On top of a small drone, an antenna of about 25 g with a compass in it stands on an upright 4 mm carbon rod, and this part joins the rod to the deck 66 mm below the antenna. The deck is 1.6 mm thick, with a 3.2 mm hole on the rod's axis, reached from below, and a 1.6 mm hole 4 mm ahead of it; solid deck reaches 6.5 mm from the axis on one side and 7.5 mm on the other. A hard landing puts about 1 N sideways on the antenna, the rod must not turn or the compass reads wrong, and the need is 4,000 a year.

The load is small, but one screw alone would let the mast turn. So the foot has an M3 thread on its axis and a 1.5 mm hole 4 mm ahead of it for a spring pin, which also enters the deck.

It is turned from 6061-T6 bar, because all but the pin's hole is round and can be finished in one chucking. The flange is 12 mm across, which keeps it on the solid deck, and 4 mm thick, so the pin has depth. A 45 degree cone leads up to an 8 mm socket.

The thread takes the lower 8 mm. Above it, a bore of 4.1 mm takes 10 mm of the rod, with 0.05 mm all round for adhesive. Overall height is 18 mm.

The model, in build123d:

```python
"""Mast foot."""

import functools
from build123d import *

UP = (Align.CENTER, Align.CENTER, Align.MIN)
MAST_BORE = 4.1
MAST_FOOT_D, MAST_FOOT_H, MAST_FLANGE_H, MAST_THREAD_L = 12, 18, 4, 8
MAST_SOCKET_D = 8
MAST_PIN_D = 1.5
MAST_PIN_Y = 4


def section(*points):
    """Half the section of a round piece, as (radius, z) corners."""
    with BuildSketch(Plane.XZ) as half:
        Polygon(*points, align=None)
    return half.sketch


@functools.cache
def make_mast_foot():
    foot, socket, bore = MAST_FOOT_D / 2, MAST_SOCKET_D / 2, MAST_BORE / 2
    with BuildPart() as part:
        revolve(section((1.5, 0), (foot, 0), (foot, MAST_FLANGE_H), (socket, MAST_FLANGE_H + foot - socket), (socket, MAST_FOOT_H - 0.5),
                        (socket - 0.5, MAST_FOOT_H),
                        (bore, MAST_FOOT_H), (bore, MAST_THREAD_L), (1.5, MAST_THREAD_L - 0.2)), Axis.Z)
        with Locations((0, MAST_PIN_Y)):
            Cylinder(MAST_PIN_D / 2, MAST_FLANGE_H, align=UP, mode=Mode.SUBTRACT)
    return part.part


result = make_mast_foot()
```
